In a microscope's arm, this part carries the focus pinion inside and the coarse knob with its brake outside. Positions run along its axis in mm from the arm's middle, plus to the right.

- Sit fixed in the arm's 14 mm bore, -19 to 19.
- Carry a steel pinion put in from the left: 8 mm journal left of -12, 7.8 mm teeth between ±5, 5.43 mm journal from 5 on.
- Admit a 10 mm wide rack to 2.9 mm from the axis.
- Carry the turning knob mount, bore 16.1, at 24.9 to 29. A spring pushes it right with up to 90 N.
- Take an M16 x 1 tension ring at 19.5 to 22.5.
- Stop a washer at 22.5 to 23.5 from turning; its tab is 2.8 wide and reaches in to radius 7.15.
- Let mount, washers and ring go on from the left.
- End between -22.05 and 30.7.
- 20,000 a year.

One turned piece serves as bearing for two parts and as anchor for the brake. Brass suits both the steel pinion and the knob's mount as a running partner, so no bushes are needed.

The bores are 8.05 and 5.48 mm, 0.05 mm over their journals, and are reamed in one chucking so that they line up. The larger one is on the left because the 7.8 mm teeth must pass through it.

The outside is 13.95 mm within the arm, which leaves a thin film for adhesive, and the step to 16 mm stops against the arm's side. A flange of 18.5 mm at the right end holds the knob's mount. The spring's 90 N shears it over π x 16 x 1.5 = 75 mm², or 1.2 MPa. Everything left of it is 16 mm or less, so the brake's parts slide on.

A 12 mm window lets in the rack with 1 mm on either side. The keyway is 3 mm wide, with its floor 7 mm from the axis.

The model, in FreeCAD:

```python
"""Focus sleeve."""

import FreeCAD as App
import Part
from FreeCAD import Vector

# steps of the sleeve as (diameter, end)
START = -22
OUTER = [(13.5, -19), (13.95, 19), (16, 23.5), (14.5, 25), (16, 29), (18.5, 30.5)]  # thread M16 x 1 from 19 to 23.5 is cut, but drawn smooth
INNER = [(8.05, 7), (5.48, 30.5)]
KEYWAY = (3, 7, (19, 23.4))


def contour(start, steps):
    """Steps of a turned piece as points (radius, z)."""
    points = []
    for d, z in steps:
        points += [(d / 2, start), (d / 2, z)]
        start = z
    return points


def revolved(points):
    corners = [Vector(r, 0, z) for r, z in points]
    face = Part.Face(Part.makePolygon(corners + corners[:1]))
    return face.revolve(Vector(0, 0, 0), Vector(0, 0, 1), 360)


def slot(z0, z1, d, start, end):
    """A slot along Z, extruded along X from start to end."""
    r = d / 2
    wire = Part.Wire([
        Part.LineSegment(Vector(start, r, z0), Vector(start, r, z1)).toShape(),
        Part.Arc(Vector(start, r, z1), Vector(start, 0, z1 + r), Vector(start, -r, z1)).toShape(),
        Part.LineSegment(Vector(start, -r, z1), Vector(start, -r, z0)).toShape(),
        Part.Arc(Vector(start, -r, z0), Vector(start, 0, z0 - r), Vector(start, r, z0)).toShape(),
    ])
    return Part.Face(wire).extrude(Vector(end - start, 0, 0))


part = revolved(contour(START, OUTER) + contour(START, INNER)[::-1])
part = part.cut(Part.makeBox(5.5, 16, 12, Vector(2.5, -8, -6)))  # window for the rack
width, floor, (z0, z1) = KEYWAY
part = part.cut(slot(z0, z1, width, floor, 9))

result = part.removeSplitter()
Part.show(result)
```
